This is the outer cover of a lid lever's left arm; it hides a steel cam and forms the end of the grip. Positions are x from the instrument's centre, y from its rear and z from the bench, lever down. The cam's outer face is at x 90.5, and its pivot at (105, 179), with clips and shafts that reach x 94. Two 2.9 mm tapping screws come out through the cam at (153, 198) and (173, 197), 10.5 mm long beyond it. A fixed fin with its inner face at x 102.5 stands beside the arm as far forward as a line from (140, 209.5) down to (165, 168.5); ahead of it the case is 105 wide each side of centre. The lever swings up 72 degrees, and its rear must pass below a lid edge at (80, 209). The top follows an arc of 465 mm radius that peaks at (110, 210.5). The grip that this cover continues ends at x 87.5; there its flat underside is at z 189, and its front rises from y 219, leaning back 17 degrees. A hand may pull 50 N at y 211. 3,000 a year.

A hollow cover with a curved outside, 3,000 times a year, is a job for injection moulding. I use flame-retardant PC-ABS with 2.5 mm walls, open toward the cam.

Width changes along the arm. Beside the fin the outside stops at x 101.8, 0.7 mm clear. Ahead of the fin it steps out to 105, flush with the case. The step follows the fin's front edge.

The rear end is set by the swing. It stops at y 82, so its top corner is 38.3 mm from the pivot, while the lid's edge is 39.1 mm away. They pass with about 0.75 mm between them.

Two 6 mm bosses reach in to the cam's face, with 2.5 mm holes 11.5 mm deep, so the screws don't bottom. If the whole 50 N pulls on this cover, the front screw carries about 145 N, or 145 / (2.9 x 10.5) = 5 MPa on the wall of its hole. Bending is worse: a plain boss would stand 12 mm free of the outer wall, and 145 x 12 = 1740 N mm on its 6.3 mm root would make about 71 MPa, while PC-ABS yields at about 55 MPa. So each boss has a 1.5 mm rib up to the top wall, running from x 91, 0.5 mm clear of the cam, to the outer wall. The front boss, its rib and a strip of the top as wide as the boss then bend as one section, 12 mm deep with a modulus of about 120 mm3, and 1740 / 120 makes about 15 MPa. The front outer corner is rounded by 9 mm for the hand.

The part in CadQuery (millimetres):

```python
"""Left cheek."""

import math
import cadquery as cq

WALL = 2.5
RIB = 1.5
DRAFT = 0.7
GAP = 0.3
HALF = 105  # half the case's width
CROWN_Y, CROWN_Z, CROWN_R = 110, 210.5, 465  # one arc over fins, cover and handle
FIN_Y = 140
WING_X = 101.8
CHEEK_Y = 82
NOSE_Y = 219
GRIP_Y, GRIP_Z, GRIP_R = 182, 189, 58
CAM_X = 87.5
CAM_T = 3
LEVER_SCREWS = [(153, 198), (173, 197)]


def cos(angle):
    return math.cos(math.radians(angle))


def tan(angle):
    return math.tan(math.radians(angle))


def side(x=0):
    return cq.Workplane("YZ", origin=(x, 0, 0))


def crown(y):
    return y, CROWN_Z - CROWN_R + math.sqrt(CROWN_R**2 - (y - CROWN_Y) ** 2)


def cheek_body(inset):
    """Narrow where it lies inside the fin, full width ahead of it."""
    lean = 17
    base = side(CAM_X + GAP)
    depth = HALF - inset - CAM_X - GAP
    back, top = CHEEK_Y - 20 * inset, GRIP_Z + 30
    y, z = NOSE_Y - inset / cos(lean), 166 - 20 * inset

    # The grip's arc runs into its flat underside at GRIP_Y
    ahead = cq.Workplane("XY").box(50, 100, 200).translate((95, GRIP_Y + 50, 190))
    grip = base.moveTo(GRIP_Y, GRIP_Z - GRIP_R).circle(GRIP_R + inset).extrude(depth, taper=-1)
    rear = (
        base.polyline([(back, z), (NOSE_Y, z), (NOSE_Y, top), (back, top)])
        .close()
        .extrude(depth, taper=1)
        .cut(ahead)
        .cut(grip)
    )
    nose = (
        base.polyline([
            (GRIP_Y - 30, GRIP_Z + inset),
            (y - inset * tan(lean), GRIP_Z + inset),
            (y - 30 * tan(lean), top),
            (GRIP_Y - 30, top),
        ])
        .close()
        .extrude(depth, taper=1)
        .intersect(ahead)
    )
    dome = base.moveTo(CROWN_Y, CROWN_Z - CROWN_R).circle(CROWN_R - inset).extrude(depth, taper=1)
    body = rear.union(nose).intersect(dome)
    body = body.faces(">X").edges(">Y").fillet(9 - inset)

    y, z = crown(FIN_Y)
    step = (
        side(WING_X - inset)
        .polyline([(y + 1.6 + 1.2 * inset + 0.61 * down, z - down) for down in (-15, 50)] + [(240, 160), (240, 225)])
        .close()
        .extrude(5, taper=2)
    )
    fin = side(WING_X - inset).moveTo(125, 165).rect(250, 130).extrude(5).cut(step)
    return body.cut(fin)


def make_left_cheek():
    screws = side(CAM_X + CAM_T).pushPoints(LEVER_SCREWS)
    posts = screws.circle(6 / 2).extrude(14, taper=-DRAFT)
    # Ribs tie the posts to the top wall and end at x 91, clear of the cam
    ribs = (
        cq.Workplane("ZY", origin=(HALF - 1, 0, 0))
        .pushPoints([(z + 5, y) for y, z in LEVER_SCREWS])
        .rect(10, RIB)
        .extrude(13, taper=DRAFT)
    )
    holes = screws.circle(2.5 / 2).extrude(11.5, taper=DRAFT)
    return cheek_body(0).cut(cheek_body(WALL).cut(posts).cut(ribs)).cut(holes)


result = make_left_cheek()
```
